In a pneumatic gripper this rod links the piston to a 4 mm cross pin that rocks two cranks. Measured upwards from the pin's axis, the piston's seat, 10 mm across, bears on the rod at 23.6 mm, an O-ring of 5.5 x 1 mm in that seat seals on the rod's flat end, and an M5 screw reaches 7.9 mm down into the rod. Between them the rod slides 10 mm in a bronze bush with a 9.98 mm bore and through a rubber seal. The cranks stand 4.2 mm apart, one on each side of the rod, and rise to 6.3 mm above the pin as they swing. At the lowest point a floor lies 5.6 mm under the pin. The pull is 560 N and the push 620 N, for millions of greased strokes; 400 rods a year.

A seal and a bush run on this surface, so the rod is 420 stainless steel, turned, hardened and ground to 9.95 mm. That leaves 0.03 mm of play in the bush.

The lower end is milled to a tongue 4 mm thick, 0.1 mm clear of each crank, which also keeps the rod from turning. The flats run to 6.8 mm above the pin, past the highest point of the cranks, and end in a 0.5 mm radius because a sharp corner could crack in hardening. The tongue ends 4.5 mm below the pin, 1.1 mm over the floor.

Beside the 4.02 mm pin hole about 5.1 x 4 mm of steel remains, and 560 N gives 27 MPa there. The top has an M5 thread 9.5 mm deep, so the screw clamps the piston before it reaches the end of the thread.

The part in CadQuery (millimetres):

```python
"""Piston rod."""

from math import radians, tan
import cadquery as cq

PITCH = {2.5: 0.45, 3: 0.5, 4: 0.7, 5: 0.8, 8: 1.25}
DRILL_POINT = 140
DRILL_PAST_TAP = 2  # pitches of core hole under each blind thread
EDGE = 0.3
QUENCH_R = 0.5  # inside corners of hardened pieces
LEAD_IN = 0.5
PIN_PLAY = 0.02  # the cross pin is a push fit in its hole
DRIVE_PIN_D = 4
ROD_D, ROD_PLAY, ROD_L = 10, 0.05, 23.6  # the bush closes by 0.02 as it is pressed in
TONGUE_T, TONGUE_BELOW, TONGUE_ABOVE = 4, 4.5, 6.8
ROD_THREAD = 5
ROD_THREAD_DEPTH = 9.5


def point_of(d):
    """Length of a drill's point."""
    return d / 2 / tan(radians(DRILL_POINT / 2))


def turned(outline):
    """A solid about z from (radius, z) corners."""
    return cq.Workplane("XZ").polyline(outline).close().revolve(360, (0, 0), (0, 1))


def tapped_hole(d, depth, sink):
    """A countersunk blind thread, down from z = 0, with its core hole."""
    core, drilled = d - PITCH[d], depth + DRILL_PAST_TAP * PITCH[d]
    return turned([(0, 0), (sink / 2, 0), (d / 2, (d - sink) / 2), (d / 2, -depth), (core / 2, -depth), (core / 2, -drilled),
                   (0, -drilled - point_of(core))])


beside_tongue = (
    cq.Workplane("YZ", origin=(-ROD_D, 0, 0))
    .pushPoints([(way * (TONGUE_T + ROD_D) / 2, TONGUE_ABOVE - ROD_L / 2) for way in (1, -1)])
    .rect(ROD_D, ROD_L)
    .extrude(2 * ROD_D)
    .edges("|X")
    .fillet(QUENCH_R)
)

rod = (
    cq.Workplane("XY", origin=(0, 0, -TONGUE_BELOW))
    .circle((ROD_D - ROD_PLAY) / 2)
    .extrude(ROD_L + TONGUE_BELOW)
    .edges("%CIRCLE")
    .chamfer(LEAD_IN)
    .cut(beside_tongue)
    .copyWorkplane(cq.Workplane("ZX", origin=(0, TONGUE_T / 2, 0)))
    .cskHole(DRIVE_PIN_D + PIN_PLAY, DRIVE_PIN_D + 2 * EDGE, 90, depth=TONGUE_T)
    .cut(tapped_hole(ROD_THREAD, ROD_THREAD_DEPTH, ROD_THREAD + EDGE).translate((0, 0, ROD_L)))
)

result = rod
```
